The tilting carrier behind a cassette deck's door. Across is from the middle, heights from the table, depths from the deck's face (mm).
- Hinges on a 4 mm rod at depth 9, height 25.5, between ears 59 out each side. It opens 30 degrees and must stop itself there.
- Cassette: 100.4 wide, 63.8 high, at depths 5.7 to 14.3; its thick part, along the lower edge and within 40 of the middle, is about 12 through, at depths 4 to 16. Shut, guide pins hold its lower edge at 45.9. Spindles, pins and capstan enter from behind.
- Chassis: depth 27 to 28.2, with a slot each side at 50.6 to 53.4 across, heights 23.65 to 43.5. Latch hooks behind it, at depths 28.3 to 29.5, come down to height 31.5, from 52 outwards on the left and from 52.1 inwards on the right. The latch's spring, 4.5 thick, lies across on the right, 47.5 to 59.5 out, its middle at height 51 and depth 28.2.
- The door's face snaps on with four hooks closing at depth 9, heights 68 and 95, between 53.4 and 57.4 out.
- Opening spring: 3.2 N at 46.8 out on the left, height 49.
- Damper: 12-tooth pinion, module 0.6, axis at depth 10.1, height 57.4, teeth 53.7 to 56.3 out on the left.
- 100,000 a year.

Two cheeks joined by one bar make the holder. The bar crosses at heights 90 to 100, so the back stays open for spindles, pins and capstan.

The cheeks stand 50.9 mm from the middle at their front edge, 0.7 mm clear of the cassette on each side; draft leaves about 0.55 mm at its back. Its ledges are at 45.0, 0.9 mm lower than the cassette's final place, so the guide pins lift it off them as the door shuts.

Each cheek has a tail, 7.5 mm high, through the chassis slot. The latch hooks lie over the tails, and the slot's upper end stops them at 30 degrees. They reach to depth 36 because their upper corners draw forward to 29.4 when open, only 1.2 mm behind the chassis.

For the damper I need only part of a wheel. Eleven teeth of a 94-tooth gear span 42 degrees, and the door moves 31 with its overtravel. Two fins a side take the door's hooks.

It is ABS. Eyes, fins and teeth all face sideways, so this mould gets two side slides.

The model, in CadQuery:

```python
"""Cassette holder. Carries the cassette and turns on the key rod. Both tails are latched and are its stops; its sector drives the damper.
X runs from the middle to the user's left, Y up from the table, Z back from the deck's face."""

from math import acos, cos, degrees, pi, radians, sin, tan
import cadquery as cq

DRAFT, RIB_DRAFT = 1, 0.6
PLAY = 0.1  # running play
TOP = 118
SKIN = 2
DOOR_W = 116
STRUT_X = 28.2


def polar(centre, radius, angle):
    return (centre[0] + radius * cos(radians(angle)), centre[1] + radius * sin(radians(angle)))


CASSETTE_W = 100.4
TAPE_EDGE = 45.9
CHASSIS_T = 1.2
BACK_X = STRUT_X
CHASSIS_X = round(BACK_X - CHASSIS_T)
ROD_X = 9
ROD_Z = 25.5
ROD_D = 4
HOLDER_IN = CASSETTE_W / 2 + 0.7
HOLDER_OUT = CASSETTE_W / 2 + 3
HOLDER_X = 17.3
LIP_X = 15.6
DOOR_TAIL, DOOR_TAIL_END, DOOR_SPRING = (24, 31.5), 36, (46.8, 49)
LOADED = PLAY - 0.02  # the holder's eyes are set off by their play, so that the sprung door stands flush
CASSETTE_DROP = 0.9  # it lies low in the holder, and the guide pins lift it as the door shuts
FINS, FIN_X, FIN_OUT = (68, 95), 9, 57.4  # outer faces of the holder's fins, which the door's hooks grip
DAMPER_MODULE = 0.6
SECTOR_TEETH = 94
DAMPER_BEARING = 88
BACKLASH = 0.2
TIP_LAND = 0.2


def block(x0, x1, y0, y1, z0, z1):
    return cq.Workplane("XY", origin=(x0, y0, z0)).box(x1 - x0, y1 - y0, z1 - z0, centered=False)


def teeth(wheel, count, module, only):
    """Involute teeth of 20 degrees, pointed so that they drop into mesh; the first lies along X."""
    pitch = module * count / 2
    base, root, tip = pitch * cos(radians(20)), pitch - 1.25 * module, pitch + module
    step = 360 / count

    def half(r):
        lean = acos(min(base / r, 1))
        angle = pi / 2 / count - BACKLASH / 4 / pitch + tan(radians(20)) - radians(20) - tan(lean) + lean
        return degrees(angle if r < tip else TIP_LAND / 2 / tip)

    def flank(r, turn, side):
        return polar((0, 0), r, turn + side * half(r))

    gap = (half(root) + step / 2) / 2
    wheel = wheel.lineTo(*polar((0, 0), root, -step / 2))
    for i in range(only):
        turn = i * step
        wheel = (
            wheel.threePointArc(polar((0, 0), root, turn - gap), flank(root, turn, -1))
            .threePointArc(flank(pitch + 0.1, turn, -1), flank(tip, turn, -1))
            .lineTo(*flank(tip, turn, 1))
            .threePointArc(flank(pitch + 0.1, turn, 1), flank(root, turn, 1))
        )
    end = (only - 1) * step
    return wheel.threePointArc(polar((0, 0), root, end + gap), polar((0, 0), root, end + step / 2))


SIDE = "ZY"  # sketches in (depth, height); its normal is -X

lean, ledge, high, hub, step = tan(radians(RIB_DRAFT)), TAPE_EDGE - CASSETTE_DROP, 100, ROD_D / 2 + 1.5, 360 / SECTOR_TEETH
low, (under, over), back = ledge - 2, DOOR_TAIL, CHASSIS_X - 0.7
cheek = [(SKIN, low), (11, low), (14, 36), (14, 27), (ROD_X + 1, ROD_Z + hub - 0.2), (ROD_X, ROD_Z - hub), (14, ROD_Z - hub), (18, under),
         (DOOR_TAIL_END, under), (DOOR_TAIL_END, over), (back, over), (back, 50), (HOLDER_X, 62), (HOLDER_X, high), (SKIN, high)]

rim = DAMPER_MODULE * SECTOR_TEETH / 2 - 2.5
sector = (
    cq.Workplane(SIDE, origin=(HOLDER_OUT + 3, ROD_Z, ROD_X))
    .transformed(rotate=(0, 0, DAMPER_BEARING - 9 * step))
    .moveTo(*polar((0, 0), rim, -step / 2))
)
sector = (
    teeth(sector, SECTOR_TEETH, DAMPER_MODULE, 11)
    .lineTo(*polar((0, 0), rim, 10.5 * step))
    .threePointArc(polar((0, 0), rim, 5 * step), polar((0, 0), rim, -step / 2))
    .close()
    .extrude(3)
)

holder = cq.Workplane(SIDE).polyline(cheek).close().extrude(-DOOR_W / 2)
holder = holder.union(cq.Workplane(SIDE).center(ROD_X, ROD_Z).circle(hub).extrude(-DOOR_W / 2))
holder = holder.cut(
    cq.Workplane(SIDE).center(*polar((ROD_X, ROD_Z), LOADED, 235)).circle(ROD_D / 2 + PLAY).extrude(-DOOR_W / 2)
)
inner = [(HOLDER_IN + (abs(z - LIP_X) - LIP_X) * lean, z) for z in (0, LIP_X, DOOR_TAIL_END)]
holder = holder.intersect(
    cq.Workplane("XZ").polyline(inner + [(HOLDER_OUT, DOOR_TAIL_END), (HOLDER_OUT, 0)]).close().extrude(-TOP)
)
holder = (
    holder.union(block(48.2, HOLDER_IN + 1, low, high, LIP_X, HOLDER_X))
    .union(block(43, 48.2, 63, high, LIP_X, HOLDER_X))
    .union(block(43, 45, high - 10, high, HOLDER_X, HOLDER_X + 0.5))
    .union(block(0, 45, high - 10, high, HOLDER_X + 0.5, HOLDER_X + 2.5))  # stands back for the cassette's thick part
    .union(block(45, HOLDER_IN + 1, high - 7, high, HOLDER_X, HOLDER_X + 2.5))
)
lead_in = HOLDER_IN - LIP_X * lean
holder = holder.cut(
    cq.Workplane(SIDE, origin=(lead_in, 0, 0))
    .polyline([(LIP_X, high), (LIP_X, high - 9), (HOLDER_X + 1.2, high)])
    .close()
    .extrude(lead_in)
)  # lead-in
holder = holder.union(
    cq.Workplane("YX", origin=((45 + HOLDER_IN + 1) / 2, (low + ledge) / 2, LIP_X))
    .rect(ledge - low, HOLDER_IN + 1 - 45)
    .extrude(LIP_X - 4, taper=DRAFT)
)
for z in (FINS[0], FINS[1] - 2):
    holder = holder.union(block(HOLDER_IN + 1, FIN_OUT, z, z + 2, SKIN, FIN_X))
holder = holder.mirror("YZ", union=True)
holder = holder.cut(
    cq.Workplane(SIDE, origin=(1 - HOLDER_IN, 0, 0))
    .polyline([(back, over), (back, 50), (HOLDER_X, 62), (24, 46)])
    .close()
    .extrude(HOLDER_OUT - HOLDER_IN + 1)
)  # clears the latch spring
holder = (
    holder.union(sector)
    .union(block(43, 49, DOOR_SPRING[1] - 4, DOOR_SPRING[1] + 4, LIP_X, HOLDER_X))
    .union(cq.Workplane("XY", origin=(*DOOR_SPRING, HOLDER_X)).circle(2).extrude(2, taper=10))
)

result = holder
```
